Two boards of an optical encoder are held by this base on a motor housing that may reach 100 °C. Heights are from the housing's pad. The pad has M2.5 threads on a 50 mm circle at 30, 150 and 270 degrees; a centring collar, 34 mm across, rises 3.1 mm, and 3 mm high screw heads, 5.5 mm across, stand on a 60 mm circle at 10, 130 and 250 degrees. The sensor board, 58 mm across, rests at 15.5 mm under the same M2.5 screws. The light source's board rests at 5.5 mm, with two 2.2 mm tapping screws at (±7.5, 18.5) and solder tails below it at (±1, 22.5). A 40 mm glass disc turns between the boards on a 12 mm hub, whose lower end is at 4.5 mm. Before tightening, the base must shift slightly for the best signal. 20,000 are made a year.

The board's height sets the optical gap and the pad is hot, so the plastic must keep its shape: PPS with 40 % glass, moulded in one piece with 0.7 degrees of draft or more; only the ring's short bore, the slot and the bosses' holes are straight.

Only three feet touch the pad, with about 49 mm² in all, to keep heat from the boards. They lift the floor to 3.5 mm, clear of the screw heads. The feet carry on upward as posts to 15.5 mm, so the long screws clamp the sensor board straight through to the housing. The posts begin at a radius of 22 mm, 2 mm outside the disc.

A ring under the floor, 34.2 mm inside, fits over the 34 mm collar with 0.1 mm to each side; that is the room for adjustment. The 14 mm centre hole clears the hub by 1 mm. Two bosses with 1.8 mm holes carry the lower board, and a 6 x 3 mm slot takes its solder tails. The floor is 1.5 mm thick; the outer wall thins with its draft from 1.7 mm at the floor to 1.3 mm at the rim.

The model, in CadQuery:

```python
"""Encoder base."""

import math
import cadquery as cq

LEAD_IN = 0.3
CLEAR = {2: 2.4, 2.5: 2.9, 3: 3.4, 4: 4.5}  # clearance holes
BUSH_COLLAR_D = 34
ENCODER_AT = 134.5
BASE_PILOT_H = 2.5
BASE_HOLE = 14
BASE_PLAY = 0.2  # the base is shifted for the best signal before its screws are tightened
BASE_D, BASE_WALL, BASE_FOOT, POST_D, POST_PCD, POST_ANGLE = 56, 1.5, 3.5, 6, 50, 30
BOARD_AT = 150
HEADER_R = 22.5
EMITTER_AT = 140
EMITTER_SCREWS = 15
EMITTER_SCREWS_R = 18.5


def polar(radius, angle):
    return radius * math.cos(math.radians(angle)), radius * math.sin(math.radians(angle))


def three(pcd, angle):
    return [polar(pcd / 2, angle + 120 * k) for k in range(3)]


def rounded_outline(points):
    """A sketch through corners (u, v), or (u, v, radius) where they are rounded."""
    corners = [p[:2] for p in points]
    sketch = cq.Sketch().polygon(corners + corners[:1])
    for u, v, radius in (p for p in points if len(p) == 3):
        sketch = sketch.reset().vertices(cq.selectors.NearestToPointSelector((u, v, 0))).fillet(radius)
    return sketch.reset()


def half_section(points):
    """Corners (radius, z), to be revolved about z."""
    return cq.Workplane("XZ").placeSketch(rounded_outline(points))


def lean(length, draft):
    return abs(length) * math.tan(math.radians(draft))


def cones(points, z, bottom_radius, top_radius, height):
    """Upright cones that start at height z."""
    cone = cq.Solid.makeCone(bottom_radius, top_radius, height)
    return cq.Workplane("XY", origin=(0, 0, z)).pushPoints(points).eachpoint(lambda loc: cone.moved(loc), True)


BASE_H, BASE_DRAFT, EMITTER_BOSS_R, EMITTER_PILOT = BOARD_AT - ENCODER_AT, 0.7, 2.4, 1.8
EMITTER_XY = [(side * EMITTER_SCREWS / 2, EMITTER_SCREWS_R) for side in (-1, 1)]
BASE_PILOT_R, BASE_PILOT_END, HEADER_SLOT = (BUSH_COLLAR_D + BASE_PLAY) / 2, BASE_FOOT - BASE_PILOT_H, (6, 3)

floor, slope, pilot = BASE_FOOT + BASE_WALL, lean(BASE_H, BASE_DRAFT), BASE_PILOT_R
base = half_section([
    (BASE_HOLE / 2, BASE_FOOT),
    (pilot, BASE_FOOT),
    (pilot, BASE_PILOT_END + LEAD_IN),
    (pilot + LEAD_IN, BASE_PILOT_END),
    (pilot + BASE_WALL - 0.1, BASE_PILOT_END),
    (pilot + BASE_WALL, BASE_FOOT, 0.5),
    (BASE_D / 2 + slope, BASE_FOOT),
    (BASE_D / 2, BASE_H),
    (BASE_D / 2 - BASE_WALL + slope, BASE_H),
    (BASE_D / 2 - BASE_WALL, floor, 0.6),
    (BASE_HOLE / 2 + slope, floor),
]).revolve(360, (0, 0, 0), (0, 1, 0))

# three posts, joined to the wall
post = (
    cq.Workplane("XY", origin=(POST_PCD / 2, 0, BASE_FOOT))
    .moveTo(0, POST_D / 2)
    .threePointArc((-POST_D / 2, 0), (0, -POST_D / 2))
    .hLine((BASE_D - POST_PCD - BASE_WALL) / 2)
    .vLine(POST_D)
    .close()
    .extrude(BASE_H - BASE_FOOT, taper=BASE_DRAFT)
)
for k in range(3):
    base = base.union(post.rotate((0, 0, 0), (0, 0, 1), POST_ANGLE + 120 * k))

posts = three(POST_PCD, POST_ANGLE)
base = (
    base
    .union(cones(posts, 0, POST_D / 2 - 0.3, POST_D / 2 - 0.2, BASE_FOOT))  # small feet keep the motor's heat away
    .cut(cones(posts, 0, CLEAR[2.5] / 2, CLEAR[2.5] / 2 + slope, BASE_H))
    .union(cones(EMITTER_XY, BASE_PILOT_END, EMITTER_BOSS_R - 0.1, EMITTER_BOSS_R, BASE_PILOT_H))
    .union(cones(EMITTER_XY, floor, EMITTER_BOSS_R, EMITTER_BOSS_R - 0.1, EMITTER_AT - ENCODER_AT - floor))
    .cut(cq.Workplane("XY").pushPoints(EMITTER_XY).circle(EMITTER_PILOT / 2).extrude(BASE_H))
)

# room for the pin header's tails
header = cq.Workplane("XY", origin=(0, HEADER_R, BASE_FOOT)).slot2D(*HEADER_SLOT).extrude(BASE_WALL)
base = base.cut(header)

result = base
```
